In a telescopic robot arm, one run of the doubling belt must be tied to the part that does not move up and down. That part is an upright plate with a flat face. Measured from this face, the belt's back lies 54.3 mm out. Sideways from the guide rail's middle, the belt is centred at 55.5 mm. A moving stage passes with its side at 28 mm, the upright ends at 41 mm, and a moving guard has its inner face at 75.5 mm. The guard's lip, from 65 mm outwards, reaches 45.5 mm out from the upright. A fixed air cylinder, 34.5 mm in diameter, stands parallel to the belt, with its middle 60 mm sideways and 21 mm out from the upright. The belt's clamp plate is 40 mm long, with screws 23 mm apart across the belt and 24 mm along it. When the loaded arm lands, the belt pulls with up to 550 N along its run. There are two in a robot, so 600 a year.

The clamp has to reach round a moving stage and into a moving guard, which calls for an L shape: a stem out from the upright and a head across behind the belt. I mill it from 6061-T6 flat bar.

The stem is 9.5 mm thick and begins at 30 mm, 2 mm clear of the stage, and ends 3.25 mm short of the air cylinder. It is 40 mm deep along the belt, the direction of the pull. At its root 550 N on a 55 mm lever gives 30 N m, or about 12 MPa over the full section. The belt also pulls 21 mm to the side of the stem's middle, which twists the stem with 11 N m, or about 11 MPa in shear. 6061-T6 bears both easily.

The head is 6.35 mm thick, because only 8.8 mm lies between the guard's lip and the belt's back. It ends at 72 mm, 3.5 mm short of the guard. Four M4 threads take the clamp plate. Two M5 threads in the stem's end, 22 mm apart, hold it to the upright; the more loaded one sees about 0.9 kN. Pull and twist together also push each screw sideways with about 0.6 kN; tightened to 7 kN, it holds about 1 kN by friction, at a coefficient of 0.15. The 2.25 mm walls beside these threads are the thin spot.

The model, in build123d:

```python
"""Fixed belt arm.

The upright's face lies at y = -97, and +y leads out from it to the belt.
x = 0 is the guide rail's middle; z runs along the belt from the arm's end.
"""

import math
from dataclasses import dataclass
from build123d import *

BACK = (0, 1, 0)
FRONT = (0, -1, 0)
PITCH = {3: 0.5, 4: 0.7, 5: 0.8, 6: 1, 8: 1.25, 10: 1.5, 16: 2}


@dataclass(frozen=True)
class Guide:
    """A profile rail and its block, to ISO 12090."""
    size: int
    rail_h: float
    waist: float
    screw: int
    hole: float
    head: float
    sink: float
    height: float
    gap: float
    width: float
    length: float
    steel: float
    pattern: tuple
    deep: float


G15 = Guide(15, 15, 11, 4, 4.5, 7.5, 5.3, 28, 4.3, 34, 61.4, 39.4, (26, 26), 5)


@dataclass(frozen=True)
class Belt:
    """An HTD belt: back and land from the pitch line, tooth depth, half widths at root and tip."""
    pitch: float
    width: float
    back: float
    land: float
    tooth: float
    root: float
    tip: float

    def radius(self, teeth):
        return teeth * self.pitch / (2 * math.pi)


ARM_BELT = Belt(5, 15, 1.2, 0.6, 2, 1.6, 0.9)
INNER_D = 32
MIDDLE_D = 25
MIDDLE_V = -INNER_D / 2 - G15.height - MIDDLE_D / 2
UPRIGHT_V = MIDDLE_V - MIDDLE_D / 2 - G15.height
WHEEL_TEETH = 22
WHEEL_V = -24
WHEEL_R = ARM_BELT.radius(WHEEL_TEETH)
CLAMP_L, CLAMP_T, CLAMP_END, CLAMP_SCREWS = 40, 6.35, 72, [(x, z) for x in (44, 67) for z in (-12, 12)]
FIXED_CLAMP_Z = 530
FIXED_CLAMP_X = (30, 39.5)


def facing(point, way, x_dir=None):
    return Plane(point, x_dir=x_dir, z_dir=way).location


def rounds(points, way, d, length, mode=Mode.ADD):
    with Locations(*[facing(p, way) for p in points]):
        Cylinder(d / 2, length, align=(Align.CENTER, Align.CENTER, Align.MIN), mode=mode)


def holes(points, way, d, depth):
    rounds(points, way, d, depth, Mode.SUBTRACT)


def tapped(points, way, m, depth):
    """Blind threads, drilled four pitches deeper."""
    holes(points, way, m, depth)
    holes(points, way, round(m - PITCH[m], 1), depth + 4 * PITCH[m])


def shape(*corners):
    """A face through corners (x, y) or (x, y, radius)."""
    ends, edges = [], []
    for k, corner in enumerate(corners):
        here = Vector(corner[:2])
        a, b = ((Vector(c[:2]) - here).normalized() for c in (corners[k - 1], corners[(k + 1) % len(corners)]))
        radius, half = corner[2] if len(corner) > 2 else 0, math.radians(a.get_angle(b)) / 2
        reach = radius / math.tan(half)
        ends.append((here + a * reach, here + (a + b).normalized() * radius * (1 / math.sin(half) - 1), here + b * reach))
    for (start, middle, end), (following, _, _) in zip(ends, ends[1:] + ends[:1]):
        if (end - start).length > 1e-6:
            edges.append(Edge.make_three_point_arc(start, middle, end))
        if (following - end).length > 1e-6:
            edges.append(Edge.make_line(end, following))
    return Face(Wire(edges))


def along(face, plane, span, mode=Mode.ADD):
    """Extrudes a face drawn on a plane between two heights above it."""
    extrude(plane.offset(min(span)) * face, amount=abs(span[1] - span[0]), dir=plane.z_dir, mode=mode)


FIXED_CLAMP_SCREWS = [(sum(FIXED_CLAMP_X) / 2, FIXED_CLAMP_Z + z) for z in (-11, 11)]
FIXED_RUN = WHEEL_V - WHEEL_R - ARM_BELT.back

x0, x1 = FIXED_CLAMP_X
with BuildPart() as arm:
    along(shape((x0, UPRIGHT_V), (x1, UPRIGHT_V), (x1, FIXED_RUN - CLAMP_T), (CLAMP_END, FIXED_RUN - CLAMP_T), (CLAMP_END, FIXED_RUN), (x0, FIXED_RUN)), Plane.XY, (0, CLAMP_L))
    holes([(x, FIXED_RUN, CLAMP_L / 2 + z) for x, z in CLAMP_SCREWS], FRONT, 4, CLAMP_T)
    tapped([(x, UPRIGHT_V, CLAMP_L / 2 + z - FIXED_CLAMP_Z) for x, z in FIXED_CLAMP_SCREWS], BACK, 5, 11)

result = arm.part
```
